A spray tank has two small necks of one size, a vent on top and an outlet below. Each is closed by a screwed fitting, and I need the seal between neck and fitting. That makes 600 a year.

The neck is 42 mm outside with a 24 mm hole. Its rim is rounded by 4 mm, so the flat face runs from 24 to 34 mm diameter. This face is machined. The fitting's flat underside stops 2.3 mm above it when screwed home, and the fitting is 42.5 to 42.7 mm wide inside. The hole must stay free.

Pressure is at most 0.1 bar of water-based crop chemicals. The outlet's fitting comes off for cleaning, so the seal has to survive being turned on and refitted.

With both faces flat and only 0.1 bar, a plain ring is enough. EPDM suits water-based chemicals and recovers well after being squeezed. Rings cut from sheet on a steel-rule die need no mould.

The closed gap is 2.3 mm. Sheet of 3 mm is squeezed by 0.7 mm, or 23%. That also evens out small faults in a plastic neck.

The hole is 24 mm, equal to the neck's, so the ring covers the whole flat face and doesn't narrow the flow. Outside it measures 41 mm. Only the part up to 34 mm seals, but the rest centres the ring: inside the fitting it can shift by 0.85 mm at most, and the flat face is 5 mm wide. It drops in by hand, either way up.

The part in FreeCAD (millimetres):

```python
"""Neck gasket."""

import FreeCAD as App
import Part
from FreeCAD import Vector

NECK_D = 42
NECK_HOLE = 24

GASKET_T = 3


def flat_ring(outer, inner, thickness):
    disc = Part.makeCylinder(outer / 2, thickness)
    hole = Part.makeCylinder(inner / 2, thickness + 2, Vector(0, 0, -1))
    return disc.cut(hole)


NECK_GASKET = (NECK_D - 1, NECK_HOLE)

result = flat_ring(*NECK_GASKET, GASKET_T)
Part.show(result)
```
